Backbone of a small indoor quadcopter, 20,000 a year. Sizes in mm from the middle of the four motors; nose toward +y, z up from the lower edge of this piece's arms and skirt.

- Four motors hang at x, y = ±58.5, face at z 2.5, four M2 screws on a 9 circle. A guard on top, at z 5, shares two screws.
- Three 1.15 leads run from each motor to the body.
- Main board, 36.6 wide, underside z 2.4, hangs on soft cups (bore 3, seat z −0.8) at x ±13.8, y −30.5 and 38.5.
- Battery, 37 wide, slides along y at z 7.4, stops at y 33.3; its runners hang at x ±13.5. Its plug's ears sit at x ±10.4, y 35.6, z 10.5. Two foam pads, 4 × 8, backed at y 35, press it toward the tail at x ±15, z 13.5, with about 3 N together.
- Radio board, 28 × 1, stands upright at y 40. Two harnesses pass up through the deck: this board's just ahead of it, the power button's at x 20.1, y 0.
- Covers meet it at z 0 and 6: 48 wide, y −38.1 to 55.5. Screws, 1.7: (±20.6, −28), (±21, 9), (±20, 47).
- Each motor: 1 N lift, 15 N up in landing. Keep it light.

The brief asks for strong arms, many small seats and little mass. I mould it in one piece in PA6-GF30; joints at the arm roots would sit where bending is greatest.

Each arm is a channel open below, 5 mm deep, tapering from about 13 mm wide at the flank to under 10 mm near the motor, with 1.2 mm walls. At the flank, 49 mm from the motor, the landing load gives 15 × 49 / 14 mm³ = 52 MPa, about half the strength of the moist material. The corners of the roots see more and need a test.

The channel also holds the leads. Three combs with 1 mm slots pinch the 1.15 mm insulation, so nothing hangs into the blades.

A 1 mm deck carries two rails, 1.4 mm high, for the battery. Cheeks flared by 1 mm narrow to 0.2 mm of play a side and aim its nose at the plug. Posts for the board's cups hang from the deck, each with a bump stop at its root. Everything draws along z, so the tool needs no slides.

CAD program (FreeCAD, mm):

```python
"""Frame."""

import FreeCAD as App
import Part
from FreeCAD import Vector
from math import atan2, cos, degrees, radians, sin, sqrt, tan

ROTOR = 58.5
ARM = ROTOR * sqrt(2)
CORNERS = (135, 45, -45, -135)  # front left, front right, rear right, rear left
BODY_HALF, FLANK_R, FLANK_Y = 24, 660, 4.5
NOSE_Y, NOSE_R, NOSE_CORNER = 55.5, 100, 1.2
TAIL_Y, TAIL_CHAMFER = -38.1, 1.8
SEAM_Y = 21.4
ARM_H, ARM_DRAFT, ARM_EDGE = 5, 8, 1.1
ARM_ROOT, ARM_TIP = (20, 7), (ARM, 4.3)  # distance from the middle, half width
POD_R, POD_BLEND, FLANK_BLEND, FRONT_BLEND, REAR_BLEND = 9.2, 10, 10, 2.4, 1.3
ARM_POCKETS = (((37.2, -3), (57.8, -2.3), (54.7, 2.8), (43.5, 3.3)), ((58.2, 2.7), (62, -2.2), (70.2, -1.9), (72.1, 2.2)))
POCKET_DEPTH = 0.5
FRAME_WALL, DECK_H, DECK_T, SKIRT_DRAFT = 1.2, 6, 1, 2
CHANNEL_H, MOTOR_SEAT, POD_BORE, HEAD_SUNK = 3.5, 2.5, 8, 1
WIRE_Z = 1.4
WIRE_PORT = 5.4
COMBS, COMB_SLOT, COMB_PITCH = (46, 58, 69), 1, 1.8  # each lead is pinched in a slot of its own, clear of the blades
RAIL_X, RAIL_W, RAIL_H = 12, 1.2, 1.4  # the battery's floor slides on them, and its runners hang beside them
GUIDE_Y, GUIDE_FLARE, GUIDE_H, GUIDE_PLAY = (19, 24, 31), 1, 7.5, 0.2  # the cheeks that centre the battery's nose: mouth, throat and end
BAY_PAD, BAY_PAD_AT, BAY_PAD_GAP = (4, 8, 3), (15, 7.5), 2  # foam that presses the battery back on its hook: size, x and height, squeezed
BELLY_PIN, BELLY_PIN_D = (21.2, 14), 2
HAND_MARK = 1.2
HAND_MARK_AT = (40, 3.7)
SHELL_SCREWS = ((20.6, -28), (21, 9))  # right side; mirrored on the left
NOSE_SCREWS = ((20, 47),)
BOARD_POSTS, POST_D = ((13.8, -30.5), (13.8, 38.5)), 3.8
BOSS_D, PILOT_D, CLEAR_D, LEAD_IN = 3.6, 1.4, 1.9, 0.3  # for 1.7 thread-forming screws
BUTTON_HOLE, BUTTON_PORT = (20.1, 0), (4.6, 8.6)  # way for the button harness and its plug
WALL = 1
CROWN_CENTRE = 53
HUB_R = 8.7
BASE_PCD = 9
M2_HEAD = 3.5
PACK_HALF = 18.5
PACK_FRONT = 33
PACK_DOWN = 6.5
OVERTRAVEL = 0.3  # the battery goes in so much further, against its pads, for the hook to rise
PLUG_Y = 33.6
BLADE_BODY = 15
PLUG_DEPTH = 4
EAR_X = 10.4
EAR_Z = 4.5
LEAD_LOOP = 4.6
BOARD_T = 1
MAIN_Z = 2.4
DAMPER_D = 7.2
DAMPER_BORE = 3
DAMPER_LIP, DAMPER_DROP, DAMPER_HUB, DAMPER_TRAVEL = 0.7, 3.2, 1.2, 0.4
UWB_Y = 40
UWB_HALF = 14
LEAD_Y = PLUG_Y + PLUG_DEPTH / 2
EARS = ((EAR_X, LEAD_Y),)
SHELL_INSET = DECK_H * tan(radians(SKIRT_DRAFT))


def both(points):
    """Points of the right side, with their mirror images."""
    return [(side * x, y) for x, y in points for side in (-1, 1)]


def polar(r, angle):
    return r * cos(radians(angle)), r * sin(radians(angle))


def turned(shape, angle):
    """A shape drawn along +x, turned about the middle of the frame."""
    return shape.rotated(Vector(0, 0, 0), Vector(0, 0, 1), angle)


def half_width(y):
    return BODY_HALF - FLANK_R + sqrt(FLANK_R**2 - (y - FLANK_Y) ** 2)


def depth(curve, p):
    """How far p lies inside a curve, and the direction inwards.

    A curve is a line (point, direction), inside on its left, or a circle (centre, radius)."""
    start, size = curve
    if isinstance(size, Vector):
        inwards = Vector(-size.y, size.x, 0)
        return (p - start).dot(inwards), inwards
    to_centre = start - p
    return size - to_centre.Length, to_centre * (1 / to_centre.Length)


def corner(one, two, r, near):
    """Outline points where one curve turns into the next: r > 0 rounds, r < 0 fills, 0 is sharp.

    Each point has its shift per mm of inset, and the centre and sense of the arc that follows it."""
    p = near
    for _ in range(15):
        d1, n1 = depth(one, p)
        d2, n2 = depth(two, p)
        det = n1.x * n2.y - n1.y * n2.x
        p = p + Vector(((r - d1) * n2.y - (r - d2) * n1.y) / det, ((r - d2) * n1.x - (r - d1) * n2.x) / det, 0)
    n1, n2 = depth(one, p)[1], depth(two, p)[1]
    arc = None if isinstance(two[1], Vector) else (two[0], 1)
    if r == 0:
        return [(p, (n1 + n2) * (1 / (1 + n1.dot(n2))), arc)]
    return [(p - n1 * r, n1, (p, 1 if r > 0 else -1)), (p - n2 * r, n2, arc)]


def polygon(points, r=0):
    """Outline through points in anticlockwise order, its corners rounded by r."""
    points = [Vector(x, y, 0) for x, y in points]
    sides = [(a, (b - a).normalize()) for a, b in zip(points, points[1:] + points[:1])]
    outline = []
    for i, point in enumerate(points):
        outline += corner(sides[i - 1], sides[i], r, point)
    return outline


def slot(a, b, width):
    """Outline of a slot with its end centres at a and b."""
    a, b = Vector(a[0], a[1], 0), Vector(b[0], b[1], 0)
    along = (b - a).normalize()
    n = Vector(-along.y, along.x, 0)
    side = n * (width / 2)
    return [(a - side, n, None), (b - side, n, (b, 1)), (b + side, n * -1, None), (a + side, n * -1, (a, 1))]


def drafted(outline, z, height, angle=0):
    """An outline drawn up (or down) from z, its sides leaning in by the angle."""
    inset = abs(height) * tan(radians(angle))
    low = [Vector(p.x, p.y, z) for p, shift, arc in outline]
    high = [Vector(p.x + shift.x * inset, p.y + shift.y * inset, z + height) for p, shift, arc in outline]
    faces = []
    for i, (p, shift, arc) in enumerate(outline):
        j = (i + 1) % len(outline)
        if arc:
            centre, sense = arc
            a, b = low[i] - centre, low[j] - centre
            sweep = (degrees(atan2(b.y, b.x) - atan2(a.y, a.x)) * sense) % 360
            faces.append(Part.makeLine(low[i], high[i]).revolve(centre, Vector(0, 0, sense), sweep))
        else:
            faces.append(Part.Face(Part.makePolygon([low[i], low[j], high[j], high[i], low[i]])))
    ends = []
    for level in (z, z + height):
        edges = [e for f in faces for e in f.Edges if abs(e.CenterOfMass.z - level) < 1e-5]
        ends.append(Part.Face(Part.Wire(edges)))
    skin = Part.makeCompound(faces + ends)
    skin.sewShape()
    solid = Part.Solid(skin.Shells[0])
    if solid.Volume < 0:
        solid.reverse()
    return solid


def body_corner(inset):
    """Where flank and nose meet on the right."""
    x = half_width(CROWN_CENTRE) - inset
    return x, NOSE_Y - inset - NOSE_R + sqrt(NOSE_R**2 - x**2)


def flanks(inset):
    """Circles of the right and left flank."""
    knee = TAIL_Y + inset + TAIL_CHAMFER
    x, y = body_corner(inset)
    arc = Part.Circle(Vector(half_width(knee) - inset, knee, 0), Vector(BODY_HALF - inset, FLANK_Y, 0), Vector(x, y, 0))
    centre = arc.Center
    return (Vector(centre.x, centre.y, 0), arc.Radius), (Vector(-centre.x, centre.y, 0), arc.Radius)


def body(inset, z, height, angle=0):
    """The body from above: bowed flanks, a bowed nose, chamfered tail corners."""
    rear, front = TAIL_Y + inset, NOSE_Y - inset
    knee = rear + TAIL_CHAMFER
    x, y = body_corner(inset)
    right, left = flanks(inset)
    nose = (Vector(0, front - NOSE_R, 0), NOSE_R)
    base = (Vector(0, rear - 10, 0), Vector(1, 0, 0))
    outline = corner(base, right, 3, Vector(19, rear - 7, 0))
    outline += corner(right, nose, NOSE_CORNER, Vector(x - 1.2, y - 1.2, 0))
    outline += corner(nose, left, NOSE_CORNER, Vector(1.2 - x, y - 1.2, 0))
    outline += corner(left, base, 3, Vector(-19, rear - 7, 0))
    # the tail and its chamfers trim the long flanks
    half = half_width(knee) - inset
    tail = polygon([
        (TAIL_CHAMFER - half, rear), (half - TAIL_CHAMFER, rear), (half + 30, knee + 30),
        (half + 30, 90), (-half - 30, 90), (-half - 30, knee + 30),
    ])
    return drafted(outline, z, height, angle).common(drafted(tail, z, height, angle))


def pads(points, width, length, z, height, taper=0, r=0):
    """Equal rectangular blocks, each about one of the points."""
    w, h = width / 2, length / 2
    return [drafted(polygon([(x - w, y - h), (x + w, y - h), (x + w, y + h), (x - w, y + h)], r), z, height, taper) for x, y in points]


def discs(points, d, z, height, taper=0):
    """Equal round pieces, drawn up or down from z."""
    way = Vector(0, 0, 1 if height > 0 else -1)
    height = abs(height)
    if taper:
        return [Part.makeCone(d / 2, d / 2 - height * tan(radians(taper)), height, Vector(x, y, z), way) for x, y in points]
    return [Part.makeCylinder(d / 2, height, Vector(x, y, z), way) for x, y in points]


def wall_bosses(points, d, z, height, taper=0):
    """Round bosses that run out sideways into the nearest flank."""
    return [drafted(slot((x, y), (x + (8 if x > 0 else -8), y), d), z, height, taper) for x, y in both(points)]


def arm_turns(angle, flank, first, last):
    """Outline of one arm with its motor pod, blended into the flank."""
    turn = App.Rotation(Vector(0, 0, 1), angle)
    at = lambda u, v: turn.multVec(Vector(u, v, 0))
    (root, wide), (tip, narrow) = ARM_ROOT, ARM_TIP
    out = (at(root, -wide), (at(tip, -narrow) - at(root, -wide)).normalize())
    back = (at(tip, narrow), (at(root, wide) - at(tip, narrow)).normalize())
    pod = (at(ARM, 0), POD_R)
    return (
        corner(flank, out, -first, at(36, -9))
        + corner(out, pod, -POD_BLEND, at(ARM - 13, -14))
        + corner(pod, back, -POD_BLEND, at(ARM - 13, 14))
        + corner(back, flank, -last, at(36, 9))
    )


def arm_plan():
    """The four arms with their motor pods, blended into the flanks."""
    right, left = flanks(0.3)
    rear_y = TAIL_Y + 0.3
    knee = rear_y + TAIL_CHAMFER
    half = half_width(knee) - 0.3
    rear = (Vector(0, rear_y, 0), Vector(1, 0, 0))
    front = (Vector(0, 45, 0), Vector(-1, 0, 0))
    rear_right = (Vector(half, knee, 0), Vector(1, 1, 0).normalize())
    rear_left = (Vector(-half, knee, 0), Vector(1, -1, 0).normalize())
    outline = corner(left, rear_left, 2.5, Vector(-20, -35, 0))
    outline += corner(rear_left, rear, 2.5, Vector(-20, -35, 0))
    outline += corner(rear, rear_right, 2.5, Vector(20, -35, 0))
    outline += corner(rear_right, right, 2.5, Vector(20, -35, 0))
    outline += arm_turns(-45, right, REAR_BLEND, FLANK_BLEND)
    outline += arm_turns(45, right, FLANK_BLEND, FRONT_BLEND)
    outline += corner(right, front, 2.5, Vector(20, 42, 0))
    outline += corner(front, left, 2.5, Vector(-20, 42, 0))
    outline += arm_turns(135, left, FRONT_BLEND, FLANK_BLEND)
    outline += arm_turns(-135, left, FLANK_BLEND, REAR_BLEND)
    return outline


def channel_half(u):
    """Half width of an arm's wire channel."""
    (root, wide), (tip, narrow) = ARM_ROOT, ARM_TIP
    return wide + (narrow - wide) * (u - root) / (tip - root) - FRAME_WALL


under, post_end = DECK_H - DECK_T, MAIN_Z - DAMPER_DROP
lean = (RAIL_H + PACK_DOWN) * tan(radians(1))  # what meets the battery has the draft of its tray

frame = drafted(arm_plan(), 0, ARM_H, ARM_DRAFT)
frame = frame.makeFillet(ARM_EDGE, [e for e in frame.Edges if e.CenterOfMass.z > ARM_H - 1e-3])
frame = frame.fuse(body(0, 0, DECK_H, SKIRT_DRAFT)).removeSplitter()

# two bevelled pockets on each arm
pockets = []
for angle in CORNERS:
    side = 1 if angle in (45, -135) else -1
    for corners in ARM_POCKETS:
        pocket = polygon([(u, side * v) for u, v in corners[::side]], 0.8)
        pockets.append(turned(drafted(pocket, ARM_H, -POCKET_DEPTH, 40), angle))
frame = frame.cut(pockets)

# curbs that the guards' hubs stop against
curb = Part.makeCylinder(HUB_R + 0.9, 0.6, Vector(ARM, 0, ARM_H))
curb = curb.cut(Part.makeCylinder(HUB_R + 0.1, 0.6, Vector(ARM, 0, ARM_H)))
curb = curb.common(Part.makeBox(4, 6, 0.6, Vector(ARM - HUB_R - 2, -3, ARM_H)))
frame = frame.fuse([turned(curb, angle) for angle in CORNERS]).removeSplitter()

# room for the main board, wire channels and motor seats
frame = frame.cut(body(FRAME_WALL, 0, under, 1))
growth = CHANNEL_H * tan(radians(ARM_DRAFT))
starts = [ARM_ROOT[0]] + [u + 0.4 for u in COMBS]
ends = [u - 0.4 for u in COMBS] + [ARM]
channels = []
for angle in CORNERS:
    centre, radius = flanks(0.1)[0 if abs(angle) < 90 else 1]
    flank = Part.makeCone(radius, radius + growth, CHANNEL_H, centre)
    pod = Part.makeCone(POD_BORE + 1, POD_BORE + 1 + growth, CHANNEL_H, Vector(*polar(ARM, angle), 0))
    for i, (a, b) in enumerate(zip(starts, ends)):
        wa, wb = channel_half(a), channel_half(b)
        channel = turned(drafted(polygon([(a, -wa), (b, -wb), (b, wb), (a, wa)]), 0, CHANNEL_H, ARM_DRAFT), angle)
        if i == 0:
            channel = channel.cut(flank)
        if i == len(COMBS):
            channel = channel.cut(pod)
        channels.append(channel)
frame = frame.cut(channels)
frame = frame.cut(discs([polar(ARM, a) for a in CORNERS], 2 * POD_BORE, 0, MOTOR_SEAT, ARM_DRAFT))
wires = []
for angle in CORNERS:
    length = COMBS[2] - COMBS[0] + 4
    for v in (-COMB_PITCH, 0, COMB_PITCH):
        wires.append(turned(Part.makeBox(length, COMB_SLOT, WIRE_Z + 0.8, Vector(COMBS[1] - length / 2, v - COMB_SLOT / 2, 0)), angle))
    for u, length in ((32, 12), (ARM - POD_BORE, 5)):
        wires.append(turned(Part.makeBox(length, WIRE_PORT, WIRE_Z + 0.8, Vector(u - length / 2, -WIRE_PORT / 2, 0)), angle))
frame = frame.cut(wires)

# motor screws: two sunk under the guard, two through it; the middle hole clears the shaft's clip
holes = []
for angle in CORNERS:
    x, y = polar(ARM, angle)
    holes.append(Part.makeCylinder(2.2, ARM_H, Vector(x, y, 0)))
    for turn in (-45, 45, 135, 225):
        dx, dy = polar(BASE_PCD / 2, angle + turn)
        holes.append(Part.makeCylinder(1.1, ARM_H, Vector(x + dx, y + dy, 0)))
        if turn in (45, 225):
            holes.append(Part.makeCylinder(M2_HEAD / 2 + 0.15, HEAD_SUNK, Vector(x + dx, y + dy, ARM_H - HEAD_SUNK)))
frame = frame.cut(holes)

# two dots under each arm that takes a clockwise propeller
u, v = HAND_MARK_AT
dots = [turned(dot, angle) for angle in (CORNERS[0], CORNERS[0] + 180) for dot in discs([(u, -v), (u, v)], HAND_MARK, CHANNEL_H, -0.6, 10)]
frame = frame.fuse(dots).removeSplitter()

# bosses for the shell screws, and two pins that enter the belly
bosses = wall_bosses(SHELL_SCREWS + NOSE_SCREWS, BOSS_D + 0.2, under, -under, 1) + wall_bosses([BELLY_PIN], BELLY_PIN_D + 0.4, under, -under, 1)
inside = body(FRAME_WALL / 2, 0, DECK_H)
frame = frame.fuse([boss.common(inside) for boss in bosses]).removeSplitter()
frame = frame.fuse(discs(both([BELLY_PIN]), BELLY_PIN_D, 0, post_end - DAMPER_HUB, 2)).removeSplitter()

# posts that carry the board's dampers by their hubs, each with a bump stop at its root
frame = frame.fuse(discs(both(BOARD_POSTS), DAMPER_D - 0.8, under, MAIN_Z + BOARD_T + DAMPER_LIP + DAMPER_TRAVEL - under))
frame = frame.fuse(discs(both(BOARD_POSTS), POST_D, post_end, under - post_end, -0.6))
hubs = []
for hub in discs(both(BOARD_POSTS), DAMPER_BORE, post_end, -DAMPER_HUB, 0.6):
    hubs.append(hub.makeChamfer(LEAD_IN, [e for e in hub.Edges if e.CenterOfMass.z < post_end - DAMPER_HUB + 1e-3]))
frame = frame.fuse(hubs).removeSplitter()

# end of the bay: bosses for the plug's ears, with the noses that stop the battery, and braced walls for its pads
stop, wall = PACK_FRONT + OVERTRAVEL - lean, PACK_FRONT + BAY_PAD_GAP + FRAME_WALL / 2
frame = frame.fuse(discs(both(EARS), BOSS_D + 0.3, DECK_H, EAR_Z, 1))
frame = frame.fuse(pads(both([(EAR_X, (stop + LEAD_Y) / 2)]), FRAME_WALL, LEAD_Y - stop, DECK_H, EAR_Z, 1))
frame = frame.fuse(pads(both([((EAR_X + BAY_PAD_AT[0]) / 2, wall)]), BAY_PAD_AT[0] - EAR_X, FRAME_WALL - 0.2, DECK_H, EAR_Z - 0.5, 0.6))
frame = frame.fuse(pads(both([(BAY_PAD_AT[0], wall)]), BAY_PAD[0] + 0.4, FRAME_WALL + 0.1, DECK_H, BAY_PAD_AT[1] + BAY_PAD[1] / 2, 0.6))
frame = frame.fuse(pads(both([(UWB_HALF, (wall + UWB_Y) / 2 - 0.3)]), 1, UWB_Y - wall - 0.6, DECK_H, 6.5, 0.6)).removeSplitter()

# battery rails, and the flared cheeks that lead its nose onto the plug
low, high = TAIL_Y + 0.6 + RAIL_W / 2, GUIDE_Y[2] - RAIL_W / 2
frame = frame.fuse([drafted(slot((x, low), (x, high), RAIL_W), DECK_H, RAIL_H, 3) for x in (-RAIL_X, RAIL_X)])
cheek, (mouth, throat, end) = PACK_HALF + GUIDE_PLAY - lean, GUIDE_Y
guide = drafted(polygon([
    (cheek, end), (cheek, throat), (cheek + GUIDE_FLARE, mouth),
    (cheek + GUIDE_FLARE + FRAME_WALL, mouth), (cheek + FRAME_WALL, throat), (cheek + FRAME_WALL, end),
]), DECK_H, GUIDE_H, 1)
frame = frame.fuse([guide, guide.mirror(Vector(0, 0, 0), Vector(1, 0, 0))]).removeSplitter()

# the lip for shell and nose cap, and the slotted posts of the UWB board
lip = body(SHELL_INSET + WALL + 0.25, DECK_H, 1.4)
lip = lip.cut(body(SHELL_INSET + WALL + 1.15, DECK_H - 1, 4))
gaps = pads([(0, TAIL_Y)], 2 * BODY_HALF, 20, DECK_H - 1, 4)
gaps += pads([(0, SEAM_Y + 0.5)], 2 * BODY_HALF, 6.5, DECK_H - 1, 4)
gaps += wall_bosses(SHELL_SCREWS + NOSE_SCREWS, BOSS_D + 1, DECK_H - 1, 4)
gaps += pads([BUTTON_HOLE], 8, 14, DECK_H - 1, 4)
frame = frame.fuse(lip.cut(gaps))
frame = frame.fuse(pads(both([(UWB_HALF, UWB_Y + BOARD_T / 2)]), 2.6, 3.4, DECK_H, 7, 1)).removeSplitter()
frame = frame.cut(pads([(0, UWB_Y + BOARD_T / 2)], 2 * UWB_HALF + 0.6, BOARD_T + 0.4, DECK_H + 7, -7, 0.6))
frame = frame.cut(pads([(0, UWB_Y + BOARD_T / 2)], 2 * (UWB_HALF + LEAD_IN) + 0.6, BOARD_T + 0.4 + 2 * LEAD_IN, DECK_H + 7, -0.6, 35))

# windows: air for the cells, the battery plug with the solder joints of its leads, the UWB and button harnesses
rear, front = LEAD_Y - 2 * LEAD_LOOP - 2.4, PLUG_Y + PLUG_DEPTH + 0.1
port = [(BUTTON_HOLE[0] + 1.2 - BUTTON_PORT[0] / 2, BUTTON_HOLE[1])]
windows = pads([(0, -20), (0, 7.5)], 20, 24, under, DECK_T, r=3)
windows += pads([(0, (rear + front) / 2)], BLADE_BODY + 0.2, front - rear, under, DECK_T, r=0.5)
windows += pads([(0, 47.5)], 18, 9.4, under, DECK_T, r=2)
windows += pads(port, *BUTTON_PORT, under, DECK_T, r=0.8)
frame = frame.cut(windows)
frame = frame.cut(pads(port, *BUTTON_PORT, DECK_H - 0.4, 0.4, -45, 0.8))
frame = frame.cut(discs(both(SHELL_SCREWS + NOSE_SCREWS), CLEAR_D, 0, DECK_H))
frame = frame.cut(discs(both(BOARD_POSTS), PILOT_D, under, post_end - DAMPER_HUB - under))
frame = frame.cut(discs(both(EARS), PILOT_D, under, DECK_T + EAR_Z))
frame = frame.cut(discs(both(EARS), PILOT_D + 2 * LEAD_IN, DECK_H + EAR_Z, -2 * LEAD_IN, 45))

result = frame.removeSplitter()
Part.show(result)
```
